- Where it sits: the far end of a belt-driven travel module, round the return pulley.
- Datum: middle of the pulley, axis z; x points outward along the module, and the carriage runs on the −y side.
- The pulley is 82 mm over its flanges and 90 mm wide with its spacers. It turns on a fixed axle, 25 mm in diameter and 128 mm long, with M8 cross threads at z = ±55 mm.
- The axle must move 3 mm outward to tension the belt, and 10 mm inward to slacken it. Allow 4 kN of belt pull toward −x.
- The module's profile ends at x = −50 mm, with M6 threads at y = ±30, z = ±94 mm.
- Two M33 × 1.5 shock absorbers face −x at y = −63, z = ±23 mm, and push outward with 10.8 kN in all.
- 12 a year, adjusted by the customer's fitters with plain tools.

The axle has to slide along x but not tip, so it lies in a slot 25.05 mm wide, open toward the module. Beyond the 90 mm pulley window, each end of the axle still has 19 mm of slot wall beside it.

Two M8 screws from the outer face draw the axle outward. At 4 kN each takes 2 kN, about 55 MPa. Their heads are sunk 9 mm. The slot ends 3 mm beyond the axle, which gives the take-up.

The absorbers lie outside the 100 mm square body, so a 35 mm boss on the carriage side holds their threads. Each has 50 mm of thread, and a plain 34 mm way behind it through which the absorber is screwed in.

The block is milled from 6061-T6 in two set-ups, one from each end. The window, slot, screw holes and absorber holes all run along x, so no third set-up is needed.

CAD program (CadQuery, mm):

```python
"""Tension block."""

import cadquery as cq

TUBE = 203.2
PAD_T = 9.53
BUFFER_D, BUFFER_THREAD_L = 33, 50  # hydraulic, M33 x 1.5, and the length tapped for it
MODULE_Y = TUBE / 2 + PAD_T
MODULE_H = 200
MODULE_BASE = 26
END_BLOCK, WINDOW_W, WINDOW_H, WINDOW_DEPTH = 100, 88, 90, 95
PULLEY_Y = MODULE_Y + END_BLOCK / 2
TABLE_T = 39
RETURN_AXLE_L, TENSION_SCREW_Z, TRAVEL_TAKE_UP = 128, 55, 3  # the axle can go so much further out, and 10 in to slacken the belt
BUFFER_BOSS_H, BUFFER_BOSS_W, BUFFER_BOSS_R, BUFFER_SPACING = 35, 100, 10, 46  # a boss on each end block holds two shock absorbers
BEARING_D = 25

RAIL_25_TOP = 40
TABLE_Y = MODULE_Y + MODULE_BASE + RAIL_25_TOP
CARRIAGE_Y = TABLE_Y + TABLE_T
CARRIAGE_T = 16
CLEARANCE = {3: 3.4, 4: 4.5, 5: 5.5, 6: 6.6, 8: 9, 10: 11, 16: 17.5}
COUNTERBORE = {4: 8, 5: 9.5, 6: 11, 8: 14}

PORTS = [(y, z) for y in (-30, 30) for z in (-94, 94)]  # the screws of an end block, about its pulley
BUFFER_Y = CARRIAGE_Y + CARRIAGE_T / 2 - PULLEY_Y
BUFFERS = [(-BUFFER_Y, -BUFFER_SPACING / 2), (-BUFFER_Y, BUFFER_SPACING / 2)]
AXLE_SLOT_DEPTH = END_BLOCK / 2 + BEARING_D / 2 + TRAVEL_TAKE_UP
TENSION_SCREWS = [(0, -TENSION_SCREW_Z), (0, TENSION_SCREW_Z)]


def pocket(depth, width, height, radius):
    """The room of a pocket with rounded corners, sunk into the -X face."""
    return (
        cq.Workplane("XY", origin=(-END_BLOCK / 2, 0, 0))
        .box(depth, width, height, centered=(False, True, True))
        .edges("|X")
        .fillet(radius)
    )


# The shock absorbers' boss stands on the -Y side, toward the carriage.
boss = cq.Workplane("XY", origin=(0, -END_BLOCK / 2, 0)).box(END_BLOCK, 2 * BUFFER_BOSS_H, BUFFER_BOSS_W)
housing = (
    cq.Workplane("XY")
    .box(END_BLOCK, END_BLOCK, MODULE_H)
    .edges("|X")
    .fillet(2)
    .union(boss)
    .edges("|X")
    .filter(lambda e: abs(e.Center().z) < BUFFER_BOSS_W / 2 + 1)
    .fillet(BUFFER_BOSS_R)
)

housing = housing.cut(pocket(WINDOW_DEPTH, WINDOW_W, WINDOW_H, 10))  # room for pulley and belt
# two screws draw the axle along this slot, against the belt's pull
housing = housing.cut(pocket(AXLE_SLOT_DEPTH, BEARING_D + 0.05, RETURN_AXLE_L + 20, 10))

# Shock absorbers are screwed in from behind by a slotted tube key, with thread lock, and their buttons are gauged from the face.
front = cq.Workplane("YZ", origin=(END_BLOCK / 2, 0, 0))
housing = (
    housing.copyWorkplane(front)
    .pushPoints(PORTS)
    .hole(CLEARANCE[6], END_BLOCK)
    .copyWorkplane(front)
    .pushPoints(TENSION_SCREWS)
    .cboreHole(CLEARANCE[8], COUNTERBORE[8], 9, END_BLOCK - AXLE_SLOT_DEPTH)
    .copyWorkplane(front)
    .pushPoints(BUFFERS)
    .cboreHole(BUFFER_D, BUFFER_D + 1, END_BLOCK - BUFFER_THREAD_L, END_BLOCK)
)

result = housing
```
